Ten times a year we need the left wall of a hollow column that carries the arm of an engraving machine; it closes the box so that the column resists twisting, up to 70 N m about the vertical. Measured from the wall's lower front outer corner, it meets the back of an 18 mm mild steel front plate whose edge rises 205 mm and then leans inward at 30° up to the underside of a 14 mm top plate at 348 mm, and its outer face runs flush with that edge. Behind, it meets a 5 mm back wall whose inner face stands 90 mm back, is upright to 215 mm and then leans forward to 52 mm at the top; the opposite wall's inner face is 192 mm inward, and the front plate's guide seats are machined after the box is joined.

The wall has to follow a kinked edge and close a box permanently. I make it from one piece of S235 plate, laser-cut and bent once by 30°, and weld it in. Two flat pieces would need another seam at the knee.

Strength doesn't set the thickness. At the narrow top the box encloses about 52 x 104 mm, so the shear stress in a 5 mm wall is 70,000 / (2 x 5,400 x 5) = 1.3 N/mm². I choose 5 mm because it welds to 18 mm plate without burning through, and it keeps the box firm while the seats are machined.

The inside bend radius is 6 mm. The lower part is 90 mm wide. Above the bend, the rear edge stays straight for 7 mm and then tapers to 52 mm at the top. The taper thus starts just below the back wall's own knee and clears its bend. There are no holes, and the top edge is left square to the sheet, which leaves a gap of 2.5 mm under the top plate on the inside.

The model, in CadQuery:

```python
"""Column side, lying on its outer face: from the lower front outer corner, x runs back, y up the wall and z into the box."""

import math
import cadquery as cq

DEPTH = 600
BED_Z = (780, 960)
HG20_HEIGHT = 30  # size 20 profile rail, square block
X_SEAT = (30, 25)
X_RAIL_X = DEPTH + X_SEAT[1]
SADDLE_X = X_RAIL_X + HG20_HEIGHT
SADDLE_T = 15
COLUMN_BACK, COLUMN_KNEE, COLUMN_TOP, COLUMN_WALL, COLUMN_BEND = 760, 985, 1128, 5, 6
SIDE_LEAN = 30
BACK_LEAN = 16
BACK_KNEE = 995


def tan(degrees):
    return math.tan(math.radians(degrees))


def cos(degrees):
    return math.cos(math.radians(degrees))


def setback(t, angle=90, r=None):
    """From the end of a bend to the outer corner that it rounds."""
    return ((r or t) + t) * tan(abs(angle) / 2)


KNEE_H = COLUMN_KNEE - BED_Z[0]
NECK_X = COLUMN_BACK - (COLUMN_TOP - BACK_KNEE) * tan(BACK_LEAN)


def make_column_side():
    w, e = COLUMN_BACK - SADDLE_X - SADDLE_T, setback(COLUMN_WALL, SIDE_LEAN, COLUMN_BEND)
    leg = (COLUMN_TOP - COLUMN_KNEE) / cos(SIDE_LEAN) - e
    bend_y, hinge_z = KNEE_H - e, COLUMN_WALL + COLUMN_BEND

    sheet = cq.Workplane("XY").box(w, bend_y, COLUMN_WALL, centered=False)
    bend = (
        cq.Workplane("XZ", origin=(0, bend_y, 0))
        .rect(w, COLUMN_WALL, centered=False)
        .revolve(SIDE_LEAN, (0, hinge_z), (1, hinge_z))
    )
    # the flange is drawn flat, then folded up about the bend's axis
    flange = (
        cq.Workplane("XY", origin=(0, bend_y, 0))
        .polyline([(0, 0), (w, 0), (w, 7), (w - COLUMN_BACK + NECK_X, leg), (0, leg)])
        .close()
        .extrude(COLUMN_WALL)
        .rotate((0, bend_y, hinge_z), (1, bend_y, hinge_z), SIDE_LEAN)
    )
    return sheet.union(bend).union(flange)


result = make_column_side()
```
